This conductor brings current from a panel's bus connector to the fixed contact inside a 20 A breaker. Datum: the axis of the connector's M4 thread, on its pad's face; X toward the breaker's load end, Y toward the door, in mm.

- The narrowest pad is 9.5 wide. The screw has a 9 mm washer.
- From about X 6 the connector itself rises 3.5 over a length of 4.
- Insulating barriers beside the pad reach Y 10.5, and the next phase lies beyond them. Bare metal outside the case must stay below their tops.
- The case starts at X 7.3, with its underside at Y 10.65.
- Contact tip: 5 in diameter, its back at X 25.4, centred on Y 19.15 and facing +X. It is pressed with about 5 N.
- Keep 6 of air to a steel lever rounded at radius 3.5 about (27.3, 31.65).
- It carries 20 A continuously; 456,000 are needed yearly.

Bare metal has to stay behind the barriers, so the strap enters the case through its underside instead of its end. Three folds make that route: a foot on the pad, a 60° ramp, a level run and an upright post for the contact.

It is stamped from copper ETP in a progressive die and tinned. The strip is 8.5 × 1.2 mm, which fits the narrowest pad and gives 10.2 mm², or 2 A/mm² at 20 A.

The foot stays flat for 4.66 mm beyond the screw's axis, just more than the washer's 4.5 mm radius. The ramp then starts before the connector rises, and climbs more steeply than it does.

The post's face gives the tip a flat seat for brazing. It ends 3 mm above the tip's centre, only 0.5 mm past its rim. A longer post would cut into the air to the steel lever, which is now 6.2 mm.

The model, in CadQuery:

```python
"""Line strap. It enters the case from below, so that the barrier's walls stand between all its bare metal and the next phase.
The brief's datum lies at X -36.8, Y -36.15 here; the axes point the same way."""

from itertools import pairwise
from math import radians, tan
import cadquery as cq

WALL = 2.5
M4_CLOSE = 4.3
RAIL_DEPTH = 31.5
BUS_THICK = 6.35
FLOOR_DEPTH = RAIL_DEPTH + WALL
BUS_DEPTH = FLOOR_DEPTH + BUS_THICK
PAD_HEIGHT = 11.5
LINE_SCREW_X = 14.2
POLE_X, POLE_DEPTH = 51, 88
STRIP_RADIUS = 1.2
CONTACT_X = -10.2
CONTACT_Y = -17
CONTACT_HALF = 3
TIP_THICK = 1.2
LINE_STRAP_WIDTH = 8.5
LINE_FOOT_Y, LINE_RUN_Y, LINE_TOE, LINE_HEEL = BUS_DEPTH + PAD_HEIGHT - POLE_DEPTH, -22.4, 5, 5.7
LINE_THICK = 1.2
LINE_RAMP = 60
LINE_HEAD_ROUND = 3


def strip(path, thick, radius):
    """Section of a folded sheet: path is its middle line, radius the inside of every bend."""
    sketch = cq.Workplane("XY")
    # Up the left side of the path, then back along the other
    for walk in (path, path[::-1]):
        points = [cq.Vector(*p) for p in walk]
        ways = [(b - a).normalized() for a, b in pairwise(points)]
        lefts = [cq.Vector(-way.y, way.x) * (thick / 2) for way in ways]
        here = points[0] + lefts[0]
        sketch = sketch.moveTo(here.x, here.y) if walk is path else sketch.lineTo(here.x, here.y)
        for k, corner in enumerate(points[1:-1]):
            setback = (radius + thick / 2) * tan(ways[k].getAngle(ways[k + 1]) / 2)
            start = corner - ways[k] * setback + lefts[k]
            here = corner + ways[k + 1] * setback + lefts[k + 1]
            sketch = sketch.lineTo(start.x, start.y).tangentArcPoint((here.x, here.y), relative=False)
        end = points[-1] + lefts[-1]
        sketch = sketch.lineTo(end.x, end.y)
    return sketch.close()


LINE_POST_X, LINE_HOLE_X = CONTACT_X - TIP_THICK - LINE_THICK / 2, LINE_SCREW_X - POLE_X
LINE_KNEE_X = LINE_HOLE_X + LINE_HEEL
LINE_KNEE_Y = LINE_FOOT_Y + LINE_THICK / 2
LINE_STRAP_PATH = [(LINE_HOLE_X - LINE_TOE, LINE_KNEE_Y), (LINE_KNEE_X, LINE_KNEE_Y), (LINE_KNEE_X + (LINE_RUN_Y - LINE_KNEE_Y) / tan(radians(LINE_RAMP)), LINE_RUN_Y),
                   (LINE_POST_X, LINE_RUN_Y), (LINE_POST_X, CONTACT_Y + CONTACT_HALF)]

part = strip(LINE_STRAP_PATH, LINE_THICK, STRIP_RADIUS).extrude(LINE_STRAP_WIDTH / 2, both=True)
part = part.edges("|Y").edges("<X").fillet(LINE_THICK)
# Rounds the head's two corners; the post's height is what keeps 6 of air to the steel lever
part = part.edges("|X").edges(">Y").fillet(LINE_HEAD_ROUND)
part = part.cut(
    cq.Workplane("XZ", origin=(LINE_HOLE_X, LINE_KNEE_Y, 0))
    .circle(M4_CLOSE / 2)
    .extrude(LINE_THICK, both=True)
)

result = part
```
